Two bays of a rack power strip hold no socket or switch, only the inlet, mains wiring and earth fittings. Each needs a blank front.

Depths are from the front face, widths and heights from the bay's centre.
- The body is 41.1 mm high inside. A rail on its top and bottom wall lies 19.7 to 25.3 deep, with its tip 15.0 from centre. The blank slides onto both rails from the side and is held by them alone.
- Its neighbours leave it 42.2 mm of length.
- Keep clear, also while the blank slides in: an inlet, within 11 mm either side of centre, with its body from 30 deep and its tabs from 22 deep, up to 7.4 above and below centre; an earth stud and terminal, within 17 mm and from 38 deep.
- Load: a finger's push.
- It encloses mains wiring, so it must be flame-retardant to V-0.
- 60,000 a year.

The blank has to reach back to rails nearly 20 mm behind it without filling the bay. I mould it in PC-ABS V0 as a 2 mm face, 41.5 × 40.7, with four legs at its corners.

Each leg is 1.6 thick and 10 wide and runs to 29 deep. A notch from 19.5 to 25.5 takes the rail with 0.2 mm of play on each face, and 4.2 mm of leg remains beside it. The legs stand at the bay's ends, at least 19 mm from centre, so the inlet and the earth stud stay clear. On the way in, two legs pass the inlet: they lie more than 10.3 mm above and below centre, about 3 mm clear of its tabs, and end 1 mm short of its body. Its leads must be held out of their path.

The notches lie across the mould's opening direction and need side cores. The legs have 0.5 degrees of draft and 0.5 mm root radii.

The front has a 37 × 37.5 field sunk by 0.4, which leaves 1.6 mm, the same as the legs. A 0.3 chamfer runs round the edge, so a small step to the next module does not show as a raised lip.

The model, in CadQuery:

```python
"""Plate."""

import cadquery as cq

HEIGHT = 43.5
SIDE_WALL = 1.2
PORT_Y = 22.5
PORT_Z = 17.8
RAIL = 5.6
PLATE_W = 41.5
MODULE_H, SEAM = HEIGHT - 2 * SIDE_WALL - 0.4, 0.3
PLATE_FIELD = (37, 37.5)
FIELD_DEEP = 0.4
FACE = 2
DRAFT = 0.5
PLAY = 0.2
ROOT_R = 0.5
LEG_T, LEG_W, LEG_END = 1.6, 10, 29
RAIL_FRONT, RAIL_BACK = PORT_Y - RAIL / 2 - PLAY, PORT_Y + RAIL / 2 + PLAY
RAIL_TIP = PORT_Z - RAIL / 2 - PLAY

width = PLATE_W
legs = 2

plate = (
    cq.Workplane("XY")
    .box(width, MODULE_H, FACE, centered=(True, True, False))
    .faces("<Z")
    .edges()
    .chamfer(SEAM)
)

leg_posts = (
    cq.Workplane("XY")
    .workplane(offset=FACE)
    .rarray(width - LEG_T, MODULE_H - LEG_W, legs, 2)
    .rect(LEG_T, LEG_W)
    .extrude(LEG_END - FACE, taper=DRAFT)
)

roots = cq.selectors.BoxSelector(
    (SEAM - width / 2, -RAIL_TIP - 2, FACE - 0.01),
    (width / 2 - SEAM, RAIL_TIP + 2, FACE + 0.01),
)
body = plate.union(leg_posts).edges(roots).fillet(ROOT_R)

rails = (
    cq.Workplane("XY")
    .workplane(offset=PORT_Y)
    .rarray(width, 2 * RAIL_TIP + LEG_W, 1, 2)
    .box(width, LEG_W, RAIL_BACK - RAIL_FRONT)
)
field = cq.Workplane("XY").rect(*PLATE_FIELD).extrude(FIELD_DEEP)

result = body.cut(rails).cut(field)
```
